The last axis of a robot's wrist is driven by a slim shaft, the innermost of three in the forearm. This is the shaft's middle length, and it spans 1,512 mm from a turned stub at the rear to a splined socket at the front.

Requirements, measured from the rear end:
- Two ball bearings, 20 bore x 32 x 7, at 492 to 499 and 1,022 to 1,029, each held endwise.
- Further bearings on the stub and beyond the socket leave no span longer than about 545 mm.
- Torque up to 20 N m, both ways.
- 2,700 rpm without whirling.
- The stub's spigot, 14.45 mm across, enters the rear end for 10 mm.
- The socket fits over the outside, for the last 10 mm. Both end pieces are steel and stay on for good.
- It runs inside a 45 mm bore, dry.
- 300 a year, one in each arm.

Whirling and wind-up decide this shaft more than strength. A tube of 20 x 3 mm fits the bearings directly, and over 545 mm its first whirling speed is about 9,900 rpm, well above 2,700.

At 20 N m the weakest section is a snap-ring groove, 19.2 mm across over a 14 mm bore. It bears 20,000 x 9.6 / 9,570 = 20 MPa in shear. Over its full length the tube winds up 1.8°.

It is sawn from drawn precision tube, 22 x 4 mm in S355, which can be welded to both end pieces. A drawn 20 mm tube may come 0.08 mm small, and would then not clean up. The outside is centreless ground in several passes to 19.96 mm, which leaves room for retaining compound under the bearings' inner rings. Two grooves at each bearing, 1.3 mm wide, take snap rings that set its place.

The rear bore is reamed to 14.5 mm for 11 mm, to centre the stub's spigot. The front end stays plain, since the socket sits outside.

CAD program (OpenSCAD, mm):

```openscad
// Twist tube. It lies along z, which runs forward; z = 0 is 12 mm ahead of the rear end.

$fn = 96;
eps = 0.01;

FOREARM_LENGTH = 1770;
TUBE_PLAY = 0.04;

B6804 = [20, 32, 7];  // bore, outside, width

// SW20, a flat-wire snap ring without lugs, on a shaft
groove = 19.2;
thickness = 1.2;
width = 1.75;
slot = thickness + 0.1;

// The tube's bore stays as drawn, but for a ground or reamed seat at the rear end
outside = B6804[0];
wall = 3;
start = -12;
end = FOREARM_LENGTH - 270;
seat_depth = 11;
bore = outside - 2 * wall;
seat = bore + 0.5;

TWIST_GUIDES_AT = [480, 1010];

// The sections below have the radius along x and the tube's z along y.

module tube_wall() {
    translate([bore / 2, start])
        square([(outside - TUBE_PLAY - bore) / 2, end - start]);
}

// The seat, with its lead-in
module mouth() {
    polygon([
        [0, start - eps],
        [seat / 2 + 0.25, start - eps],
        [seat / 2 + 0.25, start],
        [seat / 2, start + 1.5],
        [seat / 2, start + seat_depth],
        [0, start + seat_depth]
    ]);
}

module ring_groove(low) {
    translate([groove / 2, low])
        square([width, slot]);
}

rotate_extrude()
    difference() {
        tube_wall();
        mouth();
        // a snap ring on either side of each bearing
        for (x = TWIST_GUIDES_AT, z = [x - slot, x + B6804[2]])
            ring_groove(z);
    }
```
